Design the floor of a camera's rotating charging base. Datum: the turning axis, with z up from the table; x is across and y along the base.

- Underside at z = 1, on two 1 mm rubber pads.
- Drive flange: face at z = 15, three M2.5 threads at (±20.8, −12) and (0, 24). It must stand square.
- Housing: oblong, arc centres at y = ±28.5, inner radius 51.5 and outer 53.5 at its lower edge, z = 3. Its four screw bosses end at z = 20, at (±38, ±36).
- Circuit board: underside at z = 5.3, M2 holes at (−34, ±13) and (38, ±13).
- Two cells, 18.4 × 68 mm, along x at y = ±55, z = 13.5, wrapped in 1.3 mm foam at x = ±20, with a 1.5 mm foam pad on each end. Saddles in the housing hold them down.
- Two press-in 1/4-20 sockets at (0, ±36.5): body 9.5 mm, flange 13 mm seated at z = 7.5. A tripod plate's pin enters at (14, 36.5) or (−14, −36.5) and needs a hole 5 mm wide and 4 mm deep.
- Load: 100 N down, 6.5 mm off the axis.
- 30,000 a year, indoors.

One piece has to hold the drive, board, cells and tripod sockets at set heights, so it is die-cast in aluminium A380 with every support standing on a 1.7 mm skin.

Of the supports, only the three drive pillars need an accurate height. They are cast 0.3 mm too tall and milled to one height, z = 15, which squares the axis. Their screws enter from below with sunk heads.

The four housing posts are hollow from below, so the screw heads sit deep inside, under 2 mm of metal. A rim rises to z = 4.5 and laps into the housing with 0.15 mm of play.

Ribs 1.6 mm thick cradle each cell on a 20.2 mm circle. That squeezes the foam by 0.4 mm and keeps metal off the cell. Two more ribs stop its ends.

All supports have draft and 0.5 mm radii at their feet. The lower edge tapers inward, and the casting is painted black.

The part in CadQuery (millimetres):

```python
"""Base floor. Its tapered edge shows as the dark foot."""

import math
import cadquery as cq

DRAFT_IN = 3  # die castings, inside
DRAFT_LOW = 5  # die castings, shallow pockets
SUNK_HEAD = 2.24  # ISO 10642 head over thread diameter
ROOT = 0.5  # inside corners of castings and mouldings

# the direct drive, from the output face to the tail
STACK = 6
FLANGE_CIRCLE = 24
FLANGE_THICKNESS = 3
WASHER = 0.8  # half its free height, so that 0.35 of tolerance leaves over half the preload
NUT = 2.4
MAGNET_HEIGHT = 2.5
MAGNET_GAP = 1.5  # to the board of its sensor
FLANGE_ANGLES = (30, 150, 270)
DRIVE_BACK = STACK + 6 + FLANGE_THICKNESS
DRIVE_BOARD = DRIVE_BACK + 1.5 + WASHER + NUT + MAGNET_HEIGHT + MAGNET_GAP

BOARD = 1.0  # thickness of the small boards
BASE_CENTRES = 28.5
BASE_R = 53.5
BASE_BOTTOM = 3
BASE_WALL = 2
PAD = 1  # rubber sheet
BASE_SCREWS = [(x, y) for x in (-38, 38) for y in (-36, 36)]
BASE_POST_TOP, BASE_POST_FLOOR = 20, 2
BASE_SOCKET_Y, VIDEO_PIN = 36.5, (14, 5.1, 4)  # a tripod plate's pin to ISO 1222: distance from the screw, its hole's size and depth
BASE_CELL_Y, BASE_CELL_Z, CRADLE_X, ROUND_CELL = 55, 13.5, 20, (18.4, 68)
CELL_BAND, CELL_BAND_GRIP = (1.3, 10), 0.4  # foam round a cell: thickness and width, and how far the cradles squeeze it
CELL_END_GAP = 1.1
BASE_OUTPUT, PILLAR_RECESS = 30, 1
BASE_BOARD_TOP = BASE_OUTPUT - DRIVE_BOARD
BASE_BOARD_SCREWS = [(-34, -13), (-34, 13), (38, -13), (38, 13)]
SOCKET_D = 9.5
SOCKET_FLANGE = 13
SOCKET_SHOULDER = 6.5


def slope(degrees):
    return math.tan(math.radians(degrees))


def polar(radius, degrees):
    return radius * math.cos(math.radians(degrees)), radius * math.sin(math.radians(degrees))


def around(radius, angles):
    return [polar(radius, a) for a in angles]


def level(z):
    return cq.Workplane("XY", origin=(0, 0, z))


def stadium(z, radius):
    return level(z).slot2D(2 * BASE_CENTRES + 2 * radius, 2 * radius, 90)


def posts(places, d, root, tip, draft):
    """Round posts, or cored holes; d holds at the tip."""
    height = tip - root
    post = cq.Solid.makeCone(d / 2 + height * slope(draft), d / 2, height)
    return level(root).pushPoints(places).eachpoint(lambda loc: post.moved(loc), True)


def ribs(places, width, length, root, tip, draft):
    """Straight ribs along y; their sizes hold at the tip."""
    height = tip - root
    more = 2 * height * slope(draft)
    return level(root).pushPoints(places).rect(width + more, length + more).extrude(height, taper=draft)


CRADLE_D = ROUND_CELL[0] + 2 * (CELL_BAND[0] - CELL_BAND_GRIP)
BASE_SOCKETS = [(0, -BASE_SOCKET_Y), (0, BASE_SOCKET_Y)]
VIDEO_PINS = [(side * VIDEO_PIN[0], side * BASE_SOCKET_Y) for side in (-1, 1)]
BASE_PILLARS = [(x, -y) for x, y in around(FLANGE_CIRCLE, FLANGE_ANGLES)]
CRADLES = [(x, y) for x in (-CRADLE_X, CRADLE_X) for y in (-BASE_CELL_Y, BASE_CELL_Y)]
STOP_X = ROUND_CELL[1] / 2 + CELL_END_GAP + 0.8
END_STOPS = [(x, y) for x in (-STOP_X, STOP_X) for y in (-BASE_CELL_Y, BASE_CELL_Y)]

# plate with its tapered edge and rim
floor = (
    stadium(BASE_BOTTOM, BASE_R - 1).extrude(-1, taper=DRAFT_IN)
    .union(stadium(BASE_BOTTOM - 1, BASE_R - 1 - slope(DRAFT_IN)).extrude(PAD + 1 - BASE_BOTTOM, taper=50))
    .union(stadium(BASE_BOTTOM, BASE_R - BASE_WALL - 0.15).extrude(1.5, taper=DRAFT_LOW))
    .cut(stadium(BASE_BOTTOM + 1.5, BASE_R - BASE_WALL - 1.7).extrude(-1.8, taper=2 * DRAFT_LOW))
)

# posts and their cored holes
floor = (
    floor
    .union(posts(BASE_SCREWS, 8, BASE_BOTTOM - 0.5, BASE_POST_TOP, 2.5))
    .cut(posts(BASE_SCREWS, 5, PAD, BASE_POST_TOP - BASE_POST_FLOOR, 2.5))
    .union(posts(VIDEO_PINS, VIDEO_PIN[1] + 3, BASE_BOTTOM - 0.5, PAD + VIDEO_PIN[2] + 1.5, DRAFT_LOW))
    .cut(posts(VIDEO_PINS, VIDEO_PIN[1], PAD, PAD + VIDEO_PIN[2], DRAFT_IN))
    .union(posts(BASE_PILLARS, 5.6, BASE_BOTTOM - 0.5, BASE_OUTPUT - DRIVE_BACK, DRAFT_IN))
    .union(posts(BASE_BOARD_SCREWS, 4.6, BASE_BOTTOM - 0.5, BASE_BOARD_TOP - BOARD, DRAFT_LOW))
    .union(posts(BASE_SOCKETS, SOCKET_FLANGE, BASE_BOTTOM - 0.5, PAD + SOCKET_SHOULDER, DRAFT_LOW))
)

# cell cradles and end stops
cells = (
    cq.Workplane("YZ", origin=(-CRADLE_X - 3, 0, 0))
    .pushPoints([(-BASE_CELL_Y, BASE_CELL_Z), (BASE_CELL_Y, BASE_CELL_Z)])
    .circle(CRADLE_D / 2)
    .extrude(2 * (CRADLE_X + 3))
)
floor = (
    floor
    .union(ribs(CRADLES, 1.6, 21, BASE_BOTTOM - 0.5, BASE_CELL_Z - 5, DRAFT_LOW))
    .union(ribs(END_STOPS, 1.6, 8, BASE_BOTTOM - 0.5, BASE_CELL_Z - 2, DRAFT_IN))  # end stops
    .cut(cells)
)

# rounds the feet of all walls, ribs and bosses that stand on the floor
inside = BASE_BOTTOM - 0.3
floor = floor.edges(
    cq.selectors.BoxSelector((-100, -100, inside - 0.1), (100, 100, inside + 0.1), boundingbox=True)
).fillet(ROOT)

# drilled from below, where the workplane's y points to -y
floor = (
    floor.faces("<Z").workplane(origin=(0, 0, PAD))
    .pushPoints([(x, -y) for x, y in BASE_PILLARS])
    .cskHole(2.7, SUNK_HEAD * 2.5 + 2 * PILLAR_RECESS, 90)
    .pushPoints(BASE_SCREWS).hole(2.4)
    .pushPoints(BASE_SOCKETS).hole(SOCKET_D - 0.1)
    .pushPoints(BASE_BOARD_SCREWS).hole(2)  # threads at the major diameter
)

result = floor
```
